- Holds a right-angle gearbox and its motor, 3.4 kg together, to the end plate of a belt-driven track.
- Datum: the gearbox's output axis, where it meets the gearbox face; distances "out" run along the shaft.
- Gearbox: 60 mm square, centring pilot 40 mm, four M5 threads on a 52 mm circle at 45°.
- End plate: flat face parallel to the shaft, 55 mm from the axis, with 6.6 mm holes 20 and 46 mm out, each 30 mm above and below the axis.
- Belt pulley: 86 mm over its rims, from 14 to 54 mm out. A bearing support begins 56 mm out, its bearing centred 59.5 mm out.
- Free height: 45 mm above the axis, 59 mm below. On the side away from the end plate, the carriage's belt clamp stops 40 mm from the axis.
- Loads: belt pull up to 1,800 N away from the end plate, 34 mm out, of which the bearing support takes a share; 24 N m about the shaft.
- One a track, 60 a year.

The gearbox face and the end plate stand at right angles, so the bracket is an L: a 10 mm plate behind the pulley and a 10 mm foot against the end plate. Milling it from one 6061 block keeps the two faces square without a weld to distort them, and needs no tooling for 60 pieces.

The foot reaches 54 mm out, 2 mm short of the bearing support, and clears the pulley's rims by 2 mm. Its four M6 threads centre 33 mm out, almost in line with the belt at 34 mm. If the support took nothing, the belt would load them almost evenly, with at most 1,800 x 14 / 26 / 2 = 485 N each. What the support does take moves the bracket's share towards the plate, and so onto the two screws 20 mm out. With a shaft free to tilt at the gearbox face, the support takes 1,800 x 34 / 59.5 = 1,030 N and leaves 770 N at that face. The foot then tilts about its outer edge, and those two screws carry 770 x 54 / 34 / 2 = 610 N each. The 24 N m adds 24 / 0.06 / 2 = 200 N to each screw of the upper or the lower pair, so one screw carries up to about 810 N. The proof load of an M6 screw of class 8.8 is 11,600 N.

Only 4 mm separates the plate from the pulley, less than an M5 head's 5 mm. The heads are sunk 4 mm, which leaves 3 mm of air and 6 mm of plate under them.

The 40 mm bore locates the gearbox, with a 0.5 mm lead-in. The bracket is 80 mm high and ends 35 mm from the axis, 5 mm short of the belt clamp, and the free corners are rounded to 12 mm.

CAD program (FreeCAD, mm):

```python
"""Drive bracket."""

import math
import FreeCAD as App
import Part
from FreeCAD import Vector

CLEARANCE = {2.5: 2.9, 3: 3.4, 4: 4.5, 5: 5.5, 6: 6.6}  # ISO 273 medium
LEAD_IN = 0.5
TRACK_L = 2300  # between the end plates
PULLEY_X = 1095
GEARBOX_PILOT = 40
GEARBOX_PCD = 52
BRACKET_T, BRACKET_H, BRACKET_NOSE, BRACKET_FOOT, BRACKET_FOOT_T, BRACKET_SINK = 10, 80, 35, 54, 10, 4
BRACKET_HOLES = [(y, z) for y in (-46, -20) for z in (-30, 30)]
X, Z = Vector(1, 0, 0), Vector(0, 0, 1)


def bolt_circle(r, count, start=0, z=0):
    angles = [math.radians(start + 360 * k / count) for k in range(count)]
    return [Vector(r * math.cos(a), r * math.sin(a), z) for a in angles]


def drill(place, d, depth, out=Z):
    """A cutter from a place on a face, out pointing out of the face."""
    return Part.makeCylinder(d / 2, depth, place, -out)


BRACKET_BACK = TRACK_L / 2 - PULLEY_X

plate = Part.makeBox(BRACKET_NOSE + BRACKET_BACK, BRACKET_H, BRACKET_T, Vector(-BRACKET_NOSE, -BRACKET_H / 2, 0))
nose_corners = [
    e for e in plate.Edges
    if abs(e.BoundBox.ZLength - BRACKET_T) < 1e-3 and abs(e.CenterOfMass.x + BRACKET_NOSE) < 1e-3 and abs(e.CenterOfMass.z - BRACKET_T / 2) < 1e-3
    and abs(abs(e.CenterOfMass.y) - BRACKET_H / 2) < 1e-3
]
plate = plate.makeFillet(12, nose_corners)
foot = Part.makeBox(BRACKET_FOOT_T, BRACKET_H, BRACKET_FOOT, Vector(BRACKET_BACK - BRACKET_FOOT_T, -BRACKET_H / 2, 0))
bracket = plate.fuse(foot).removeSplitter()

cutters = [
    Part.makeCylinder(GEARBOX_PILOT / 2, BRACKET_T),
    Part.makeCone(GEARBOX_PILOT / 2 + LEAD_IN, GEARBOX_PILOT / 2, LEAD_IN),
]

# gearbox
for place in bolt_circle(GEARBOX_PCD / 2, 4, 45, BRACKET_T):
    cutters.append(drill(place, CLEARANCE[5], BRACKET_T))
    cutters.append(drill(place, 9, BRACKET_SINK))

# end plate
for y, z in BRACKET_HOLES:
    cutters.append(drill(Vector(BRACKET_BACK, z, -y), 6, BRACKET_FOOT_T, X))

for cutter in cutters:
    bracket = bracket.cut(cutter)

result = bracket.removeSplitter()
Part.show(result)
```
